Please design the open-topped box for a drone's 18-cell battery. Datum: centre of its underside, x forward, y left.

The cells are 18.4 mm across and 65 mm long. They stand upright, six by three, 19.6 mm apart, bonded in a holder that is glued to the box. The first, third and fifth rows of three from the rear have their vents at the bottom, the others at the top. Steel strips 0.3 mm thick lie under and over them. A glued lid, 2.5 mm thick, brings the whole to 91 mm high; its rim reaches 5 mm down inside. The aircraft's seat takes a pack of up to 120.6 × 62.1 mm, and covers the top 12 mm of its walls. A fabric strap, 20 mm wide, runs right round the pack at x -0.5 to 19.5 and holds it there.

Two 4.3 mm leads leave the rear wall at y 13.5 and 22.5, z 74.5, in bought grommets that fit a 6.4 mm hole in a 1.6 mm wall.

Each cell makes 1 W in flight, which lasts 18 minutes. A failing cell must vent to the left. Landings reach 12 g on 0.85 kg of cells. Forest damp; 50 a year.

The cell block measures 5 × 19.6 + 18.4 = 116.4 mm by 57.6 mm, and the seat allows 120.6 by 62.1 mm. With the 1.6 mm wall that the grommets want, the case comes to 120 × 61.5 mm outside. That leaves the cells 0.2 mm at each end and 0.35 mm at each side. It stands 88.5 mm high, and the lid adds the rest.

PA12, powder printed with the open side up, gives these thin deep walls and all the vents without a tool.

Three slots, 10 mm long and 4 mm high, are cut in the left wall from z 1.6 up, at x -39.2, -19.6 and 39.2. They sit between the cells, so air comes in where it can rise past them, and they let water out. Thirteen slots, 2.5 × 11 mm, let the air out of the left wall above the cells. They end at z 77.4, below the part that the seat covers. They stand 6 mm apart, but the row leaves out the four places at x 0, 6, 12 and 18: the strap lies there, and hot gas would burn it. The thirteen give about 350 mm² for a venting cell.

The floor is closed, because nine cells have their vents at the bottom, and holes under them would let their gas out downward. It leaves through the low slots instead, which give 120 mm², or rises past the cells to the upper ones, so all gas leaves on the left. Less air passes the cells than with a holed floor, but even with none, 18 W for 1080 s warms 0.85 kg of cells, at about 1 kJ/kg K, by only 23 K.

A 0.6 mm chamfer rounds off the bottom edge. A landing puts 0.85 × 12 × 9.81 = 100 N on the 1.6 mm floor and the glued walls; that is to be tested.

The model, in build123d:

```python
"""Battery case."""

from build123d import *

VENT_PITCH, VENT = 6, (2.5, 16)
PACK_L = 120
PACK_W = 61.5
PACK_H = 91
PACK_LID = 2.5
PACK_WALL = 1.6
CELL_H = 65
CELL_PITCH = 19.6
INLET = (10, 4)
STRIP_T = 0.3
CELL_TOP = PACK_WALL + STRIP_T + CELL_H
LEAD_Z = 74.5
GROMMET_HOLE = 6.4
GROMMET_Y = (13.5, 22.5)
CUT = Mode.SUBTRACT
LOW = (Align.CENTER, Align.CENTER, Align.MIN)


def rod(d, z0, z1, mode=Mode.ADD):
    """A cylinder along z at each current location."""
    with Locations((0, 0, z0)):
        Cylinder(d / 2, z1 - z0, align=LOW, mode=mode)


def bore(d, z0, z1):
    rod(d, z0, z1, CUT)


def slab(length, width, radius, z0, z1, mode=Mode.ADD):
    """A block with round upright corners, or with round ends if the radius is half the width."""
    with BuildPart(mode=Mode.PRIVATE) as one:
        with BuildSketch(Plane.XY.offset(z0)):
            if 2 * radius == width:
                SlotOverall(length, width)
            else:
                RectangleRounded(length, width, radius)
        extrude(amount=z1 - z0)
    add(one.part, mode=mode)


GROMMETS = [Pos(-PACK_L / 2, y, LEAD_Z) * Rot(0, 90, 0) for y in GROMMET_Y]

with BuildPart() as case:
    slab(PACK_L, PACK_W, 3, 0, PACK_H - PACK_LID)
    chamfer(case.faces().sort_by(Axis.Z)[0].edges(), 0.6)
    slab(PACK_L - 2 * PACK_WALL, PACK_W - 2 * PACK_WALL, 3 - PACK_WALL, PACK_WALL, PACK_H, CUT)
    with Locations(*GROMMETS):  # the leads' way out
        bore(GROMMET_HOLE, -1, PACK_WALL + 1)
    with Locations(*[(k * CELL_PITCH, PACK_W / 2, PACK_WALL) for k in (-2, -1, 2)]):  # air comes in between the cells; water and the lower vents' gas leave
        Box(INLET[0], PACK_WALL, INLET[1], align=(Align.CENTER, Align.MAX, Align.MIN), mode=CUT)
    with Locations(Pos(0, PACK_W / 2, CELL_TOP + 5) * Rot(90, 0, 0)):  # air and vented gas leave on the left
        with Locations(*[(k * VENT_PITCH, 0) for k in range(-8, 9) if not 0 <= k <= 3]):  # none under the strap
            slab(VENT[0], 11, 1, 0, PACK_WALL, CUT)

result = case.part
```
